The pod holds a quadcopter's motor upright at the arm's end; 400,000 a year. Origin: rotor axis at the ground, arm toward −x; mm.

- Motor: 7 across, z 3 to 23, put in from below. It needs cooling. Propeller hub 3.6 across, from z 24 up.
- Separate foot cap below z 13.1. Its two tabs at ±y, 5.2 wide, inner faces at 4.55, rise to z 16.6. Each has a 2.1 wide window with its top edge at z 15.35. Behind the tabs the cap is open, 5.9 wide, from z 10.2 up.
- Arm: 6.6 across, axis z 17.4, ends at x −15.1. The pod turns 90° on it. The arm has notches with 55° flanks for upright and lying, and a 2.8 long, 40° wide lug as stop.
- Shaft from the arm: 4.4 across, to x −4.5, with a flat 1.5 above its axis, held by a 1.2 x 6 pin at x −6.6, z 17. A spring in the arm draws it inward with 3.8 N.
- Two 0.7 leads pass from the motor's lower end into the arm, with a plug 2.95 x 1.15 across and 3.75 long.
- Stowed room: y ±6. Landing: 45 N on the foot.

Motor, arm and cap meet here at right angles, which suits a moulding parted through both axes. I use PC-ABS and three slides: motor room, top opening and sleeve.

The body is 10 mm across at the top, inside the 12 mm room. A lip at the top stops the motor, and four tapered ribs, 0.1 mm tight on its diameter, grip it. Two cross slots on each side, 5.2 x 1.5 mm, let heat out.

The sleeve is as thick as the arm. On its end a tooth 1 mm long, with 55° flanks, drops into the arm's notches, and a slot gives the lug its 90°. The bore has a flat that clocks the shaft. A boss 6.9 mm wide gives the pin its length.

A channel on the arm's side takes the leads from the seam up into the sleeve. Below the seam two tongues reach behind the cap's tabs, and a barb on each side catches the window.

The model, in FreeCAD:

```python
"""Pod. The rotor's axis is z, and the sleeve points to -x."""

import math

import FreeCAD as App
import Part
from FreeCAD import Vector

DRAFT = 0.55
LEAN = math.tan(math.radians(DRAFT))
WALL = 0.9
ROTOR_X = 63.5
ARM_Z = 17.4
HINGE_X = 23.3                              # the arm's hinge; like ROTOR_X, from the craft's middle
REACH = ROTOR_X - HINGE_X
TWIST = 90
ARM_D = 6.6
JOINT = 25.3
TOOTH_L, TOOTH_TIP, TOOTH_FLANK = 1, 0.6, 55                             # flanks from the axis; greased, it lets go at 15 to 25 N mm
LUG_ANGLE = 40
SLOT_L = 2.9
SPINDLE_D = 4.4
KEY_L = 3.5
KEY_Z = 1.5
POD_D, POD_LOW_D, POD_H, POD_HOLE = 10, 9.7, 24, 5.5
POD_SEAM = 13.1
SLEEVE_END, BLEND_R = JOINT - REACH, 0.8
CROSS_SLOTS, CROSS_W, CROSS_H = (17.7, 21.4), 5.2, 1.5
RIB_END, RIB_W = 6.3, 3.9
CHANNEL_W = 1.8
CHANNEL_TOP = ARM_Z + 1.2
PIN_X = -6.6
PIN_DROP = 0.4
PIN_D = 1.2
PAD_D = 3.7
PAD_W = 6.9
TAB_ROOT = 10.2
TAB_SEAT = 4.5
BARB_W, BARB_TOP, BARB_H = 1.9, 15.2, 0.45
TONGUE_W = 5.8
RIB_WALL = 0.95
MOTOR_D = 7
MOTOR_L = 20
MOTOR_Z = 3
SEAT_L, CRUSH_D, CRUSH_ANGLE, CRUSH = 4, 0.8, 35, 0.1                    # four tapered ribs grip the motor's upper end

X, Y, Z = Vector(1, 0, 0), Vector(0, 1, 0), Vector(0, 0, 1)


def polygon(points):
    return Part.Face(Part.makePolygon(points + points[:1]))


def rounded_rectangle(x0, x1, width, r, z):
    """Wire of a rectangle from x0 to x1, centred on y = 0, with rounded corners."""
    y = width / 2 - r
    centres = [(x1 - r, y), (x0 + r, y), (x0 + r, -y), (x1 - r, -y)]
    arcs = [Part.makeCircle(r, Vector(cx, cy, z), Z, 90 * i, 90 * i + 90) for i, (cx, cy) in enumerate(centres)]
    edges = []
    for i, arc in enumerate(arcs):
        edges += [arc, Part.makeLine(arc.Vertexes[-1].Point, arcs[(i + 1) % 4].Vertexes[0].Point)]
    return Part.Wire(edges)


def sector(middle, angle, radius):
    """Corners of a fan about the arm's axis, across the arm; angles count from the top toward -y."""
    rays = [math.radians(middle + angle * k / 4) for k in range(-2, 3)]
    return [(0, 0), *[(-radius * math.sin(a), radius * math.cos(a)) for a in rays]]


def along_arm(x):
    """Placement on the arm's axis that turns x to y, y to z and z to x."""
    return App.Placement(Vector(x, 0, ARM_Z), App.Rotation(Vector(1, 1, 1), 120))


def tooth_corners(x):
    """The tooth on a sleeve that ends at x; the arm's notches have the same flanks."""
    root = TOOTH_TIP / 2 + TOOTH_L * math.tan(math.radians(TOOTH_FLANK))
    return [(x + 0.5, -root), (x + 0.5, root), (x, root), (x - TOOTH_L, TOOTH_TIP / 2), (x - TOOTH_L, -TOOTH_TIP / 2), (x, -root)]


SPINDLE_END = -MOTOR_D / 2 - WALL - 0.1     # from the rotor's axis


def pod_radius(z):
    return (POD_LOW_D + (POD_D - POD_LOW_D) * z / POD_H) / 2


def wire_rib(z):
    return Part.Face(rounded_rectangle(-RIB_END, 0, RIB_W, 1.4, z))


def motor_room(seat, mouth, floor):
    """The motor's seat with its crush ribs, widening down to the mouth, and the leads' channel from the mouth to its floor."""
    r = MOTOR_D / 2 + 0.04
    room = Part.makeCone(r + (seat - mouth) * LEAN, r, seat - mouth, Vector(0, 0, mouth))
    for angle in (CRUSH_ANGLE, CRUSH_ANGLE + 180, -CRUSH_ANGLE, 180 - CRUSH_ANGLE):
        a, middle = math.radians(angle), (MOTOR_D - CRUSH + CRUSH_D) / 2
        foot = Vector(middle * math.cos(a), middle * math.sin(a), seat - SEAT_L)
        room = room.cut(Part.makeCone(CRUSH_D / 2 - SEAT_L * math.tan(math.radians(1)), CRUSH_D / 2, SEAT_L, foot))
    inset = (floor - mouth) * LEAN
    channel = Part.makeLoft([
        rounded_rectangle(RIB_WALL - RIB_END, 0, CHANNEL_W, 0.5, mouth),
        rounded_rectangle(RIB_WALL - RIB_END + inset, -inset, CHANNEL_W - 2 * inset, 0.5 - inset, floor),
    ], True, True)
    return room, channel


def pod_rooms():
    """What is cored from below, and the sleeve's bore with its lead-in and the flat for the spindle."""
    length, r = SPINDLE_END - SLEEVE_END, SPINDLE_D / 2 + 0.03
    mouth = r + length * LEAN
    profile = [(SLEEVE_END - TOOTH_L, 0), (SPINDLE_END, 0), (SPINDLE_END, r), (SLEEVE_END + 0.3, mouth), (SLEEVE_END, mouth + 0.2), (SLEEVE_END - TOOTH_L, mouth + 0.2)]
    bore = polygon([Vector(x, y, ARM_Z) for x, y in profile]).revolve(Vector(0, 0, ARM_Z), X, 360)
    flat = ARM_Z + KEY_Z + 0.03
    key = [(SPINDLE_END, flat), (SPINDLE_END, flat + 1), (SPINDLE_END - KEY_L - 1, flat + 1), (SPINDLE_END - KEY_L, flat + KEY_L * LEAN)]
    bore = bore.cut(polygon([Vector(x, -SPINDLE_D, z) for x, z in key]).extrude(Y * (2 * SPINDLE_D)))
    return [*motor_room(MOTOR_Z + MOTOR_L, TAB_ROOT, CHANNEL_TOP), bore]


pod = Part.makeCone(pod_radius(TAB_ROOT), pod_radius(POD_H), POD_H - TAB_ROOT - 0.1, Vector(0, 0, TAB_ROOT + 0.1))
pod = pod.makeFillet(0.4, [e for e in pod.Edges if e.CenterOfMass.z > POD_H - 0.01])
# The sleeve starts overlong, with room for the detent tooth
sleeve_start = SLEEVE_END - 2 * TOOTH_L
sleeve = Part.makeCylinder(ARM_D / 2, -sleeve_start).transformed(along_arm(sleeve_start).toMatrix())
pod = pod.fuse(sleeve)
pod = pod.makeFillet(BLEND_R, [e for e in pod.Edges if isinstance(e.Curve, Part.BSplineCurve)])

rib = wire_rib(POD_SEAM - 1).extrude(Z * (ARM_Z - POD_SEAM + 1))
pad = Part.makeCylinder(PAD_D / 2, PAD_W, Vector(PIN_X, -PAD_W / 2, ARM_Z - PIN_DROP), Y)
pod = pod.fuse(rib).fuse(pad)

# Under the seam only two tongues go on, behind the cap's tabs
a, t = POD_D, TONGUE_W / 2
around = [(-a, -a), (-t, -a), (-t, -t), (t, -t), (t, -a), (a, -a), (a, a), (t, a), (t, t), (-t, t), (-t, a), (-a, a)]
pod = pod.cut(polygon([Vector(x, y, TAB_ROOT) for x, y in around]).extrude(Z * (POD_SEAM - TAB_ROOT)))

# Seats and barbs for the tabs
for side in (1, -1):
    seat = Part.makeBox(TONGUE_W, 2, CROSS_SLOTS[0] - TAB_ROOT, Vector(-TONGUE_W / 2, side * (TAB_SEAT + 1) - 1, TAB_ROOT))
    pod = pod.cut(seat)
    barb = [(TAB_SEAT, POD_SEAM), (TAB_SEAT + 0.05 + BARB_H, BARB_TOP - 0.5), (TAB_SEAT + 0.05 + BARB_H, BARB_TOP), (TAB_SEAT, BARB_TOP)]
    barb = polygon([Vector(-BARB_W / 2, side * y, z) for y, z in barb[::side]]).extrude(X * BARB_W)
    pod = pod.fuse(barb)

# Detent tooth, and the slot in which the arm's lug travels
tooth = polygon([Vector(x, y, ARM_Z) for x, y in tooth_corners(SLEEVE_END)]).extrude(Z * ARM_D)
beyond = Part.makeBox(3 * TOOTH_L, 2 * ARM_D, 2 * ARM_D, Vector(SLEEVE_END - 3 * TOOTH_L, -ARM_D, ARM_Z - ARM_D))
pod = pod.cut(beyond.cut(tooth))
fan = polygon([Vector(x, y, 0) for x, y in sector(180 - TWIST / 2, TWIST + LUG_ANGLE + 0.6, ARM_D)])
pod = pod.cut(fan.extrude(Z * SLOT_L).transformed(along_arm(SLEEVE_END).toMatrix()))
for room in pod_rooms():
    pod = pod.cut(room)
pod = pod.cut(Part.makeCylinder(POD_HOLE / 2, POD_H - MOTOR_Z - MOTOR_L, Vector(0, 0, MOTOR_Z + MOTOR_L)))

# Cooling slots and the pin's hole
r, half = CROSS_H / 2, (CROSS_W - CROSS_H) / 2
for z in CROSS_SLOTS:
    a, b = Vector(half, -POD_D, z - r), Vector(half, -POD_D, z + r)
    c, d = Vector(-half, -POD_D, z + r), Vector(-half, -POD_D, z - r)
    slot = Part.Wire([
        Part.Arc(a, Vector(half + r, -POD_D, z), b).toShape(),
        Part.makeLine(b, c),
        Part.Arc(c, Vector(-half - r, -POD_D, z), d).toShape(),
        Part.makeLine(d, a),
    ])
    pod = pod.cut(Part.Face(slot).extrude(Y * (2 * POD_D)))
pod = pod.cut(Part.makeCylinder((PIN_D - 0.01) / 2, 2 * POD_D, Vector(PIN_X, -POD_D, ARM_Z - PIN_DROP), Y))
pod = pod.cut(Part.makeCone(PIN_D / 2 + 0.15, PIN_D / 2 - 0.05, 0.4, Vector(PIN_X, PAD_W / 2, ARM_Z - PIN_DROP), -Y))

result = pod
Part.show(result)
```
